This is the stationary ring of a double-row ball bearing in a pump housing. Axial positions count from the ring's middle plane.

- Housing: bore 110 mm H7, seat fillets 2 mm. A shoulder and a cover with 99 mm bores hold the ring at ±22.2 mm.
- Balls: two rows of twelve, 17.463 mm in diameter, centred on an 83 mm circle at ±11.2 mm. Each bears on this ring toward the middle, along a line 38 degrees from the radial plane.
- Axial play of the bearing is 0.04 mm, half of it given by this ring.
- Cages: one enters from each face. Its largest diameter is 94.6 mm, reaching inward to 5.2 mm from the middle. It must not touch the ring.
- With the inner ring out, cages hold the balls outward; this ring must stop them sliding out axially.
- Load: 85 kN radially at standstill; 4 kN radial plus 4 kN thrust either way for 16,000 hours.
- Clean oil. 50,000 a year.

Both rows push toward the middle, so one rib between them takes thrust either way. Its 90 mm bore carries each groove about 65 degrees up from the radial plane, well past the 38 degree contact line, and leaves the rib 6.3 mm wide.

Groove radius is 9.08 mm, 0.52 of the ball. The wall under the groove is 4.7 mm.

Outside each groove runs a 96.5 mm land. The balls reach out to 100.5 mm, so the land catches them by 2 mm a side, yet the cage passes with nearly 1 mm a side. A 99.5 mm recess, 3.5 mm deep, follows at each face. Corners of 2.4 mm clear the seat fillets.

The steel is 100Cr6, hardened to about 60 HRC for the contact pressure. Solid bar would lose 78% as chips, so the ring is forged, then turned from each face, hardened, ground and honed. Grinding both raceways in one holding keeps them aligned.

The part in OpenSCAD (millimetres):

```openscad
// Outer ring.

$fn = 180;

OUTSIDE = 110;
WIDTH = 44.4;
CORNER = 2.4;  // clears seat fillets of R2
BALL = 17.463;  // 11/16 inch, ISO 3290
PITCH = 83;
ROW = 11.2;  // from the middle to each row
CONTACT = 38;  // degrees; pressure points 87 apart, static rating 85 kN to ISO 76
GROOVE = 0.52 * BALL;  // raceway radius
END_PLAY = 0.04;  // with the inner halves clamped; set by the choice of ball gauge
RECESS = 99.5;
RECESS_DEPTH = 3.5;
RECESS_CHAMFER = 0.3;
LAND = 96.5;  // keeps the ball set in when an inner half is drawn out
RIB = 90;  // between the rows
HALF = WIDTH / 2;
SHIFT_R = (GROOVE - BALL / 2) * cos(CONTACT);
SHIFT_Z = (GROOVE - BALL / 2) * sin(CONTACT) - END_PLAY / 4;
OUTER_GROOVE = [PITCH / 2 - SHIFT_R, ROW + SHIFT_Z];
eps = 0.01;

// Upper half of the section, x outwards and y along the axis
module half_section() {
    difference() {
        union() {
            // body with its rounded outer corner
            hull() {
                translate([LAND / 2, 0])
                    square([(OUTSIDE - LAND) / 2, HALF - CORNER]);
                translate([LAND / 2, 0])
                    square([(OUTSIDE - LAND) / 2 - CORNER, HALF]);
                translate([OUTSIDE / 2 - CORNER, HALF - CORNER])
                    circle(CORNER);
            }
            // rib
            translate([RIB / 2, 0])
                square([(OUTSIDE - RIB) / 2 - CORNER, ROW]);
        }
        // recess
        translate([0, HALF - RECESS_DEPTH])
            square([RECESS / 2, RECESS_DEPTH + eps]);
        // chamfer at the mouth of the recess
        translate([RECESS / 2, HALF])
            polygon([
                [-eps, -RECESS_CHAMFER - eps],
                [RECESS_CHAMFER + eps, eps],
                [-eps, eps]
            ]);
        // raceway
        translate(OUTER_GROOVE)
            circle(GROOVE);
    }
}

rotate_extrude()
    union() {
        half_section();
        mirror([0, 1]) half_section();
    }
```
